- One of two parallel bars that join the parts of a sack gripper on a robot's wrist. Every kilogram here slows the robot.
- Datum: x from the bar's middle, z from the mounting plate that lies on top.
- Mounting plate: 9 mm holes on the bar's centre line at x ±45 and ±125.
- End plates: inner faces at x ±280; 9 mm holes on the centre line at z −10 and −30.
- Cylinder bracket underneath: 11 mm holes on the centre line at x 140 and 160. Its pin lies at z −84.7.
- The cylinder pushes that pin across the bar with 1,870 N.
- The sack, the plate that presses on it and the jaws load the end plates, about 0.3 kN at each end of the bar.
- Grain dust, indoors. 300 a year.

The bar is short and stiffly held, so low mass decides: 6061-T6 flat bar, 30 × 40, sawn to 560. Only drilling, tapping and anodising follow, and no face is machined.

The hard load is the cylinder's push 84.7 below the seat, which tries to roll the bar off its plate. Levered about the bar's edge, 15 from the screws, it pulls 1,870 × 84.7 / 15 = 10.6 kN. If only two M8 screws took that, each would see 5.3 kN, well under its tightening force. Their threads are 20 deep and the screws use 14 of that, 1.75 diameters, because aluminium strips sooner than steel.

Standing 40 high, the bar has room for two M8 threads in each end, 20 apart, so the end plates can't turn and help against the rolling. The bracket gets two M10 threads, 16 deep, from below. Both bars are alike; one is turned end for end.

The model, in CadQuery:

```python
"""Frame bar."""

import cadquery as cq

SIDES = (-1, 1)  # the bar's ends, at -x and +x
PITCH = {8: 1.25, 10: 1.5}  # ISO 261, coarse
MOUNT_SCREWS = (-125, -45, 45, 125)
BAR_L = 560
BAR_W = 30
BAR_H = 40
CYLINDER_X = 150
LUG_SCREWS = 20


def pair(spacing, middle=0):
    return (middle - spacing / 2, middle + spacing / 2)


def tapped(plane, screw, xs, depth):
    """Blind tapped holes, down from the plane, in a row along its x."""
    pitch = PITCH[screw]
    core = round(screw - pitch + 0.01, 1)
    deep = depth + 3 * pitch
    hole = (
        cq.Workplane("XZ")
        .polyline([
            (0, 0),
            (screw / 2, 0),
            (screw / 2, -depth),
            (core / 2, -depth),
            (core / 2, -deep),
            (0, -deep - 0.3 * core),
        ])
        .close()
        .revolve(360, (0, 0, 0), (0, 1, 0))
        .val()
    )
    return (
        cq.Workplane(plane)
        .pushPoints([(x, 0) for x in xs])
        .eachpoint(lambda loc: hole.moved(loc), True)
    )


BAR_END_SCREWS = pair(20)  # about the middle of the bar's height

TOP = cq.Plane((0, 0, 0), (1, 0, 0), (0, 0, 1))
BOTTOM = cq.Plane((0, 0, -BAR_H), (1, 0, 0), (0, 0, -1))

bar = (
    cq.Workplane("XY")
    .rect(BAR_L, BAR_W)
    .extrude(-BAR_H)
    .cut(tapped(TOP, 8, MOUNT_SCREWS, 20))
    .cut(tapped(BOTTOM, 10, pair(LUG_SCREWS, CYLINDER_X), 16))
)
for s in SIDES:
    end = cq.Plane((s * BAR_L / 2, 0, -BAR_H / 2), (0, 0, 1), (s, 0, 0))
    bar = bar.cut(tapped(end, 8, BAR_END_SCREWS, 20))

result = bar
```
